A roller switch on a turbine's gear cover must feel a cone on a ring round the layshaft, and this spacer holds it at the right height. The roller has to run 44.5 mm above the cover's flat face, while its axis lies 12.5 mm above the switch's own base; the switch is 31 mm wide and 67 mm long, from 12 mm ahead of its two M4 screws to 55 mm behind, and the screws stand 20 mm apart on a line 58 mm from the layshaft, pass through into the cover, and must clear a 76 mm round cap there. It carries only the plunger's push and the cable's drag, indoors in damp air; 40 are made a year.

The height follows directly: 44.5 − 12.5 = 32 mm. With so little load, the block only has to be square, stiff and unable to creep under the screws, or the switching point would shift. Mild steel does that, and a coat of paint keeps the damp air from rusting it. A plastic block could settle under the clamping force.

The footprint is 30 × 60 mm, a common flat bar size, so the part is a 32 mm length sawn from it. It supports nearly the whole switch, staying 0.5 mm inside each side and 7 mm short at the cable end.

The front ends level with the switch's head, 12 mm ahead of the screws. That is 46 mm from the layshaft and leaves 8 mm to the cap's rim. Two plain 4.5 mm holes, 20 mm apart, let the screws pass, so switch and block are clamped together and the block needs no thread.

The part in FreeCAD (millimetres):

```python
"""Interlock block. The origin lies midway between the screws on the switch's seat; the cover's face is at z = -32, the layshaft's axis at y = 58."""

import math

import FreeCAD as App
import Part
from FreeCAD import Vector

CLEAR = {3: 3.4, 4: 4.5, 5: 5.5, 6: 6.6, 8: 9, 10: 11, 12: 13.5, 16: 17.5, 20: 22}
SWITCH_HEAD = 12
SWITCH_HOLES = 20
SWITCH_SCREWS, BLOCK_W, BLOCK_L = (SWITCH_HOLES, 2, 0), 30, 60
INTERLOCK_BLOCK_H = 32


def turn(point, angle, about=(0, 0)):
    """A point turned by an angle, and counted from another."""
    c, s = math.cos(math.radians(angle)), math.sin(math.radians(angle))
    return (about[0] + point[0] * c - point[1] * s, about[1] + point[0] * s + point[1] * c, *point[2:])


def circle_of(pattern):
    d, count, first = pattern
    return [turn((d / 2, 0), first + 360 * k / count) for k in range(count)]


def boss(d, start, end, at=((0, 0),)):
    """Cylinders along z."""
    return [Part.makeCylinder(d / 2, abs(end - start), Vector(x, y, min(start, end))) for x, y in at]


height = INTERLOCK_BLOCK_H

block = Part.makeBox(BLOCK_W, BLOCK_L, height, Vector(-BLOCK_W / 2, SWITCH_HEAD - BLOCK_L, -height))
block = block.cut(boss(CLEAR[4], -height, 0, circle_of(SWITCH_SCREWS)))

result = block
Part.show(result)
```
